A floor-washing robot needs distance sensors that see a stairwell in time. This bracket holds one of them under the chassis floor, a 3 mm mild steel plate whose underside is 270 mm above the ground.

- Datum: a point on that underside. Forward is the way the sensor looks.
- Sensor: M22 barrel, 36 mm long behind a 28 mm head; its nut is 26 mm across flats and 4 mm thick. It weighs 25 g.
- The middle of the sensor's seat lies 8 mm behind the datum and 22 mm below it.
- The beam points 17° below the horizontal. An error of 2° costs 80 mm of warning, so the angle must survive knocks.
- Wet, with detergent spray.
- It is never taken off the chassis.
- 400 a year.

The angle is the whole job, so I want it made by one bend and nothing adjustable. A strip of 3 mm S235, laser cut and bent once by 73°, gives a leg whose normal points 17° down. The same steel as the plate welds to it directly, and both are then powder coated together against the spray.

The foot is 22 mm wide and 14 mm long, which is plenty of weld for 25 g. Below the bend the leg widens to 36 mm, so the nut, 30 mm over its corners, bears fully and 6.7 mm of steel stays on each side of the 22.5 mm hole. The hole's middle is 18 mm down the leg, which puts the seat 8 mm back and 22 mm down. The 22 mm neck yields only at about 235 × 33/22 = 350 N on the sensor, so ordinary knocks leave the angle alone.

The part in build123d (millimetres):

```python
"""Front drop bracket."""

import math
from functools import cache
from build123d import *

DOWN = (0, 0, -1)
T = 3  # thickness of the sheet, and its inner bend radius
DROPS = {"Front": (66, -616, -28, 73, 18), "Rear": (165, 124, 164, 65, 30)}
BUTTON_D = 22


def spot(point, way, x_dir=None):
    return Plane(origin=tuple(point), x_dir=x_dir, z_dir=tuple(way)) if x_dir else Plane(origin=tuple(point), z_dir=tuple(way))


def both_halves(points):
    return [*points, *((-x, y) for x, y in points[::-1] if x)]


def winding(points):
    return math.copysign(1, sum(a[0] * b[1] - a[1] * b[0] for a, b in zip(points, [*points[1:], points[0]])))


def outline(points, radii=0):
    """A polygon with its corners rounded, as a face."""
    radii = radii if isinstance(radii, (tuple, list)) else [radii] * len(points)
    face = Face(Wire.make_polygon(points[::int(winding(points))]))
    for point, radius in zip(points, radii):
        if radius:
            face = face.fillet_2d(radius, [face.vertices().sort_by_distance(point)[0]])
    return face


def flange(plane, a, b, angle, leg, t=T):
    """A bend and its leg on the edge from a to b of a sheet that lies on plane, to the right of that edge. leg: a length, or a face whose x runs along the edge.
    Gives the solids and the plane of the leg."""
    start, run = plane.from_local_coords(a), plane.from_local_coords(b) - plane.from_local_coords(a)
    edge = Plane(start, run.normalized(), plane.z_dir)
    hinge = Axis(edge.from_local_coords((0, 0, 2 * t if angle > 0 else -t)), edge.x_dir * math.copysign(1, angle))
    knee = Solid.revolve(edge * Face(Wire.make_polygon([(0, 0, 0), (run.length, 0, 0), (run.length, 0, t), (0, 0, t)])), abs(angle), hinge)
    face = leg if isinstance(leg, Face) else outline([(0, 0), (run.length, 0), (run.length, leg), (0, leg)], (0, 0, 2 * t, 2 * t))
    turned = Plane(hinge.position + (start - hinge.position).rotate(hinge, abs(angle)), edge.x_dir, edge.z_dir.rotate(hinge, abs(angle)))
    return [knee, Solid.extrude(turned * face, turned.z_dir * t)], turned


def drills(spots, d, reach=10):
    """The holes of fasteners that stand at these spots."""
    return [Solid.make_cylinder(d / 2, 2 * reach, s.offset(-reach)) for s in spots]


DROP_HALF, DROP_NECK, DROP_FOOT = 18, 11, 14


def drop_leg(tilt, reach):
    """The bent leg of a drop sensor's bracket, whose foot lies under z = 0, and the spot on it from which the sensor looks toward -y."""
    face = Pos(DROP_NECK, 0) * outline(both_halves([(DROP_NECK, 0), (DROP_NECK, 2), (DROP_HALF, 9), (DROP_HALF, reach + DROP_HALF)]), (0, 0, T, 2 * T, 2 * T, T, 0, 0))
    solids, leg = flange(Plane.XY.offset(-T), (-DROP_NECK, 0), (DROP_NECK, 0), -tilt, face)
    return solids, spot(leg.from_local_coords((DROP_NECK, reach, 0)), -leg.z_dir, (1, 0, 0))


def drop_bracket(tilt, reach):
    solids, eye = drop_leg(tilt, reach)
    with BuildPart() as bracket:
        extrude(outline(both_halves([(DROP_NECK, 0), (DROP_NECK, -DROP_FOOT)]), (0, T, T, 0)), amount=T, dir=DOWN)
        add(solids)
        add(drills([eye], BUTTON_D + 0.5, 2 * T), mode=Mode.SUBTRACT)
    return bracket.part


@cache
def make_front_drop_bracket():
    return drop_bracket(*DROPS["Front"][-2:])


result = make_front_drop_bracket()
```
